This plate is the backbone of a 33 kg fire-fighting unit under a tunnel rail: the body hangs from it, and two carriage springs press down on it with 375 N each. From the body's middle (x across, y rearward, mm; plan 330 wide, y -293 to 262, nose R370, corners R40, 8 mm bumper around it) it meets carriage blocks (M6 -67/-23,±42; 5 mm dowels -35,±42), spring posts (M6 -45,±62), pillars (M6 ±48,±43), shell (M4 ±148,-190/-120/120/240), battery rack (M5 -119/87,43.5/228.5), controller (M3 20/130,-185/-105 and 75,-170/-120), radio (M4 -106,-59/21), contactor (M4 91,-58/22), driver bracket (M4 125,±45), tag reader (M4 -74/-16,232; 9 mm lead spigot between), M16 glands (70,-75; 105,-75; -128,26) and removable 2 mm side panels, outer faces at x ±165. Hosed down; 40 a year.

One flat plate can take every fixing, so I use 6 mm 6061: thick enough to tap M3 to M5 directly, and easily laser-cut, then routed and drilled in a jig. Powder coating protects it. The threads, the dowel seat, the slot and the side panels' grooves are masked first: even 0.06 mm of powder a side would narrow the 5.02 mm seat to 4.90 and the 5.1 mm slot to 4.98, too tight for 5 mm dowels, and would leave the panels 0.04 mm of play instead of 0.1.

The springs press 20 mm beyond the carriage blocks. That bends the plate with 375 × 20 = 7.5 N·m; spread over 100 mm of width (600 mm³) it is about 13 MPa.

The edge stands 3 mm outside the body's plan, under the bumper. This leaves room for a groove in the underside, 3 mm wide and 3.5 mm deep, that holds each side panel's upper edge. Its outer wall is at 165.1, so the panel has 0.1 mm of play and needs no screws along the top.

The carriage is located by one round seat and one slot, so that small errors in spacing don't bind. Both are blind, 4 mm deep, and let no water through. Pillar, shell and spring-post screws are countersunk.

The model, in CadQuery:

```python
"""Red deck."""

import math
import cadquery as cq


def grid(across, along, at=(0, 0)):
    """The four corners of a hole pattern."""
    return [(at[0] + i * across / 2, at[1] + j * along / 2) for i in (-1, 1) for j in (-1, 1)]


def ring(circle, count, start=0):
    """Places spaced evenly on a bolt circle."""
    turns = [math.radians(start + 360 * k / count) for k in range(count)]
    return [(circle / 2 * math.cos(t), circle / 2 * math.sin(t)) for t in turns]


CLEAR = {3: 3.4, 4: 4.5, 5: 5.5, 6: 6.6, 8: 9, 10: 11}  # ISO 273 medium
SINK = {3: 6.8, 4: 9, 5: 11.2, 6: 13.5}  # countersinks for ISO 10642
SLIP = 0.02  # clearance of a hub that slides on, or a dowel in its second part
SHEET = 2
SEAL_GAP = 2
RAIL_X, RAIL_Z = -45, 450  # middle of the rail's underside
DECK_T = 6
BLOCK_ALONG = 42
BLOCK_FEET = ring(44, 2)
BLOCK_PIN = [(10, 0)]
DOWEL_SLOT = (7, 5.1)
DECK_PIN_DEEP = 4
ARM_PIVOT = (22, RAIL_Z - 38)
SPRING_ALONG = 40
BRACKET_X = 140
BRACKET_SCREWS = [(-15, -45), (-15, 45)]
BODY_HALF = 165
NOSE_Y = -293
SEAM_Y = -212
TAIL_Y = 262
NOSE_R = 370
CORNER_R = 40
TAIL_R = 1
SKIN_IN = 0.5
DECK_LIP, GROOVE_W, GROOVE_DEEP, GROOVE_PLAY = 3, 3, 3.5, 0.1  # the deck reaches out under the trim; a groove in it holds each side panel's upper edge against its gasket
TRAY_HALF = BODY_HALF - SHEET - SEAL_GAP
TRAY_END = TAIL_Y - SKIN_IN
TRAY_SCREWS = [(s * (TRAY_HALF - 13), y) for s in (-1, 1) for y in (-190, -120, 120, 240)]  # clear of the drive covers
PILLAR_AT = grid(96, 86)
BATTERY, BATTERY_AT = (260, 160, 68), (-20, 136, 20)
RACK_ENDS = (-138, 106)
RACK_HANGER = 38
RACK_PLAY = 0.5
RADIO_AT = (-106, -19)
CONTACTOR_AT = (91, -18)
EAR_SCREWS = [(0, -40), (0, 40)]
CONTROLLER_AT = (75, -145)
CONTROLLER_SCREWS = grid(110, 80) + ring(50, 2, 90)
GLAND_AT = [(70, -75), (105, -75), (-128, 26)]
READER_AT = (RAIL_X, 232)
READER_SCREWS = ring(58, 2)
LEAD_HOLE = 10
SPRING_AT = [(RAIL_X, s * (ARM_PIVOT[0] + SPRING_ALONG)) for s in (1, -1)]
BLOCK_AT = [(RAIL_X, s * BLOCK_ALONG) for s in (1, -1)]


def shifted(points, by):
    return [(x + by[0], y + by[1]) for x, y in points]


def body_plate(thickness, grow=0):
    """The body seen from above, grown by so much all round."""
    bounds = (
        cq.Workplane("XY")
        .center(0, TAIL_Y + grow - NOSE_R)
        .rect(2 * (BODY_HALF + grow), 2 * NOSE_R)
        .extrude(thickness)
    )
    return (
        cq.Workplane("XY")
        .moveTo(0, NOSE_Y + NOSE_R)
        .circle(NOSE_R + grow)
        .extrude(thickness)
        .intersect(bounds)
        .edges("|Z").edges("<Y").fillet(CORNER_R + grow)
        .edges("|Z").edges(">Y").fillet(TAIL_R + grow)
    )


DECK_UP = cq.Workplane("XY", origin=(0, 0, DECK_T))
DECK_DOWN = cq.Workplane(cq.Plane((0, 0, 0), (1, 0, 0), (0, 0, -1)))
DECK_BLOCK_SCREWS = [at for block in BLOCK_AT for at in shifted(BLOCK_FEET, block)]
DECK_DOWEL, DECK_SLOT = (shifted(BLOCK_PIN, block) for block in BLOCK_AT)
PANEL_GROOVE = (TRAY_END - SEAM_Y + GROOVE_W + 1, GROOVE_W)
PANEL_GROOVES = shifted(ring(2 * (BODY_HALF + GROOVE_PLAY) - GROOVE_W, 2), (0, (SEAM_Y + TRAY_END) / 2))
RACK_HALF = BATTERY[1] / 2 + RACK_PLAY + SHEET / 2
RACK_SCREWS = [(x, s * (RACK_HALF + 11)) for x in (RACK_ENDS[0] + RACK_HANGER / 2, RACK_ENDS[1] - RACK_HANGER / 2) for s in (1, -1)]


def deck_threads():
    """Tapped holes of the deck, by size."""
    units = shifted(READER_SCREWS, READER_AT) + shifted(EAR_SCREWS, RADIO_AT) + shifted(EAR_SCREWS, CONTACTOR_AT)
    return {3: shifted(CONTROLLER_SCREWS, CONTROLLER_AT), 4: units + shifted(BRACKET_SCREWS, (BRACKET_X, 0)),
            5: shifted(RACK_SCREWS, (0, BATTERY_AT[1])), 16: GLAND_AT}


def make_red_deck():
    chassis = (
        body_plate(DECK_T, DECK_LIP)
        .copyWorkplane(cq.Workplane("XY"))
        .pushPoints(PANEL_GROOVES)
        .slot2D(*PANEL_GROOVE, angle=90)
        .cutBlind(GROOVE_DEEP)
        .copyWorkplane(DECK_UP)
    )
    for m, points in deck_threads().items():
        chassis = chassis.pushPoints(points).hole(m)
    return (
        chassis
        .pushPoints([READER_AT]).hole(LEAD_HOLE)
        .pushPoints(DECK_BLOCK_SCREWS).hole(CLEAR[6])
        .pushPoints(DECK_DOWEL).hole(5 + SLIP, DECK_PIN_DEEP)
        .pushPoints(DECK_SLOT).slot2D(*DOWEL_SLOT, angle=90).cutBlind(-DECK_PIN_DEEP)
        .pushPoints(PILLAR_AT).cskHole(CLEAR[6], SINK[6], 90)
        .pushPoints(TRAY_SCREWS).cskHole(CLEAR[4], SINK[4], 90)
        .copyWorkplane(DECK_DOWN)
        .pushPoints(SPRING_AT).cskHole(CLEAR[6], SINK[6], 90)
    )


result = make_red_deck()
```
